- Stator core of the motor that spins a floating pump rotor at 27,000 rpm with 1,500 W.
- Rotor: a two-pole magnet, 30 mm long, in a sleeve of 44 mm diameter. It can move 0.25 mm sideways without power and must not touch. Its field at the core's bore peaks at an estimated 0.5 T.
- Winding: three phases, twelve coils of 14 turns in two layers, each turn three 0.8 mm wires. Wires are laid in from the bore.
- Housing: an aluminium column with a 102.50 mm bore, heated for assembly, at about 70 °C in use. Sensor carriers above and below stand 30 mm apart.
- The carriers have eight 5 mm channels for leads, at radius 40 mm, every 45° from 0°. They must continue through the core.
- A 4 mm key rod at radius 46.5 mm, 135°, lines everything up.
- Potted in epoxy. Quantity: 500 a year.

The two-pole magnet takes the field through 450 full cycles a second in every tooth, so the core is stamped from 0.35 mm electrical steel; solid iron would overheat.

Twelve slots take the twelve coils in two layers. A slot holds 28 × 3 wires, or 42 mm² of copper in 92 mm², which is 46% and can be wound by hand. The 2 mm mouths let 0.8 mm wires in one by one, while the tooth tips keep the bore nearly closed. The 44.8 mm bore leaves 0.4 mm round the sleeve, more than the 0.25 mm it can move.

Each 6 mm tooth gathers the flux of 11.7 mm of bore: 0.5 × 11.7/6 = 1.0 T. The back is 17.3 mm deep, because it also carries the lead channels. At 135°, where channel and key hole line up, 8.2 mm of steel remains, and carries 0.5 × 22.4/8.2 = 1.4 T, still short of saturation.

The outside is 0.09 mm larger than the column's bore. This shrink fit easily holds the motor's 1,500/2,827 = 0.53 N·m.

CAD program (CadQuery, mm):

```python
"""Motor stack."""

import cadquery as cq

STACK_SHRINK = 0.045


def spaced(count):
    return [360 * k / count for k in range(count)]


TARGET_R = 22
AIR_GAP = 0.4
MOTOR_R = 51.25
MOTOR_H = 30
SLOTS = 12
TOOTH_W = 6
SLOT_R = (24, 34)
SLOT_MOUTH = 2
KEY_A = 135
KEY_R = 46.5
KEY_HOLE = 4.1
CHANNELS = spaced(8)
CHANNEL_R = 40
CHANNEL_D = 5


def polar(r, angles):
    """Upright places round the axis."""
    return [
        cq.Location((0, 0, 0), (0, 0, 1), a) * cq.Location((0, -r, 0))
        for a in angles
    ]


KEY = polar(KEY_R, [KEY_A])[0]


def motor_slots():
    # The teeth run 1 mm past the ring on both sides
    teeth = (
        cq.Workplane("XY")
        .polarArray((SLOT_R[0] + SLOT_R[1]) / 2, 0, 360, SLOTS)
        .rect(SLOT_R[1] - SLOT_R[0] + 2, TOOTH_W)
        .extrude(MOTOR_H)
    )
    return (
        cq.Workplane("XY")
        .circle(SLOT_R[1])
        .circle(SLOT_R[0])
        .extrude(MOTOR_H)
        .cut(teeth)
    )


stock = 0

stack = (
    cq.Workplane("XY")
    .circle(MOTOR_R + STACK_SHRINK + stock)
    .circle(TARGET_R + AIR_GAP - stock)
    .extrude(MOTOR_H)
    .cut(motor_slots())
)

mouths = (
    cq.Workplane("XY")
    .polarArray(SLOT_R[0], 180 / SLOTS, 360, SLOTS)
    .rect(TOOTH_W, SLOT_MOUTH)
    .extrude(MOTOR_H)
)
channels = (
    cq.Workplane("XY")
    .pushPoints(polar(CHANNEL_R, CHANNELS))
    .circle(CHANNEL_D / 2)
    .extrude(MOTOR_H)
)
key = cq.Workplane("XY").pushPoints([KEY]).circle(KEY_HOLE / 2).extrude(MOTOR_H)

result = stack.cut(mouths).cut(channels).cut(key)
```
